We need 120 gripping ends a year for a small indoor claw whose four fingers meet at 90° to each other. The datum is the middle of the part's back edge, on the face that lies against its finger. Shut, this point is 31.9 mm off the claw's axis, and the face runs inward at 50.5° to the axis. The finger is 8 mm wide and 6 mm deep under the face, ends 27 mm along it, and has M3 clearance holes at 5.5 and 19 mm. A step on the finger, 2 mm high, stands against the part's back edge. M3 x 12 screws come through from the finger's side. Shut, the part must meet both neighbours on the planes midway between the fingers without riding over them. It presses on a 40 mm cube through a rubber foot, 6 mm across and 2 mm thick, when the finger has swung about 7° outward. Sideways knocks reach 15 N.

Screws from the finger's side need threads here, and PLA this thin would hold few turns. So the plate is 4 mm thick and takes 3 mm brass inserts, melted in from the finger's face. A 3.4 mm hole lets the screw ends pass.

The plate is 35 mm long and 24 mm wide, narrowing to a blunt end. Beyond the finger stands a toe 6 mm deep, level with the finger's inner side. Plate and toe are cut along the two midway planes, so neighbours meet on broad mitred lands.

The toe's face is at 45° to the seat. It leans 5.5° to the axis when shut, and with the finger 7° out it lies within 2° of the cube's side. The foot sits in a recess 0.6 mm deep whose rim takes the shear, and 1.4 mm stands proud.

It prints solid on its outer face, with toe and insert holes upward.

The part in CadQuery (millimetres):

```python
"""Tip. The origin is the middle of the back edge, on the face that lies on the finger."""

from math import cos, radians, sin
import cadquery as cq

EDGE = 0.5  # broken edges
CLEAR_HOLE = 3.4  # ISO 273, medium
INSERT_D, INSERT_L = 4, 3  # M3 heat-set inserts
PIN_R = 23.3  # from the claw's axis to the pin on which the finger swings
HUB_Z = 44.5
BAR = 8
ROOT_LENGTH, ROOT_ANGLE = 43, 64.5
BACK_LENGTH, BACK_ANGLE = 65, -6
NOSE_ANGLE = -50.5


def step(length, angle):
    return cq.Vector(length * sin(radians(angle)), length * cos(radians(angle)), 0)


ROOT = cq.Vector(PIN_R, HUB_Z, 0)
FIRST_BEND = ROOT + step(ROOT_LENGTH, ROOT_ANGLE)
SECOND_BEND = FIRST_BEND + step(BACK_LENGTH, BACK_ANGLE)
TIP_FROM = 32  # from the second bend
TIP_LENGTH, TIP_W, TIP_T = 35, 24, 4
TIP_STRAIGHT, TIP_END_W, TIP_CORNER = 19, 12.5, 1
TIP_HOLES = (5.5, 19)  # from its back edge
TIP_SHOULDER = 2  # the step on the finger that it lies against
TIP_INSERT_HOLE = INSERT_L + 0.2
TIP_SEAT = BAR / 2 - TIP_SHOULDER  # from the finger's centre line
TOE_FROM, TOE_H = 27.5, BAR - TIP_SHOULDER  # inside the tip, beyond the finger's end and level with it, its face at 45 degrees
PAD_SEAT_D, PAD_SEAT_DEPTH = 6.2, 0.6  # its rim takes the shear


def nose_place(along, out):
    """A place on the finger's last length, in the finger's frame: X toward the point, Z outward."""
    way, normal = step(1, NOSE_ANGLE), step(1, NOSE_ANGLE + 90)
    return cq.Location(cq.Plane(SECOND_BEND - ROOT + way * along + normal * out, way, normal))


def tip_place():
    """Where a tip lies in its finger's plane, shut."""
    return cq.Location(ROOT) * nose_place(TIP_FROM, TIP_SEAT)


def pad_place():
    """The middle of the toe's face, in the tip's frame: Z toward the work."""
    return cq.Plane((TIP_LENGTH - TOE_H / 2, 0, -TOE_H / 2), (1, 0, 1), (1, 0, -1))


half = [(0, TIP_W / 2), (TIP_STRAIGHT, TIP_W / 2), (TIP_LENGTH, TIP_END_W / 2)]
corners = [(x, -y) for x, y in half] + half[::-1]
outline = cq.Sketch().polygon(corners + corners[:1]).vertices().fillet(TIP_CORNER).reset()
tip = cq.Workplane("XY").placeSketch(outline).extrude(TIP_T).faces(">Z").edges().chamfer(EDGE)

# the toe, whose face carries the rubber foot
toe = (
    cq.Workplane("XZ")
    .polyline([(TOE_FROM, 0), (TOE_FROM, -TOE_H), (TIP_LENGTH - TOE_H, -TOE_H), (TIP_LENGTH, 0)])
    .close()
    .extrude(TIP_W / 2, both=True)
    .intersect(cq.Workplane("XY").placeSketch(outline).extrude(-TOE_H))
)
tip = tip.union(toe)
tip = tip.copyWorkplane(cq.Workplane(pad_place())).hole(PAD_SEAT_D, PAD_SEAT_DEPTH)

# mitred lands over plate and toe, on which it meets its two neighbours
for side in (1, -1):
    parting = cq.Location(cq.Plane((0, 0, 0), (0, 1, 0), (1, 0, side)))
    neighbour = cq.Workplane(cq.Plane(tip_place().inverse * parting)).rect(400, 400).extrude(-100)
    tip = tip.cut(neighbour)

# the inserts go in from the finger's side
tip = (
    tip.copyWorkplane(cq.Workplane(cq.Plane((0, 0, 0), (1, 0, 0), (0, 0, -1))))
    .pushPoints([(x, 0) for x in TIP_HOLES])
    .cboreHole(CLEAR_HOLE, INSERT_D, TIP_INSERT_HOLE)
)

result = tip
```
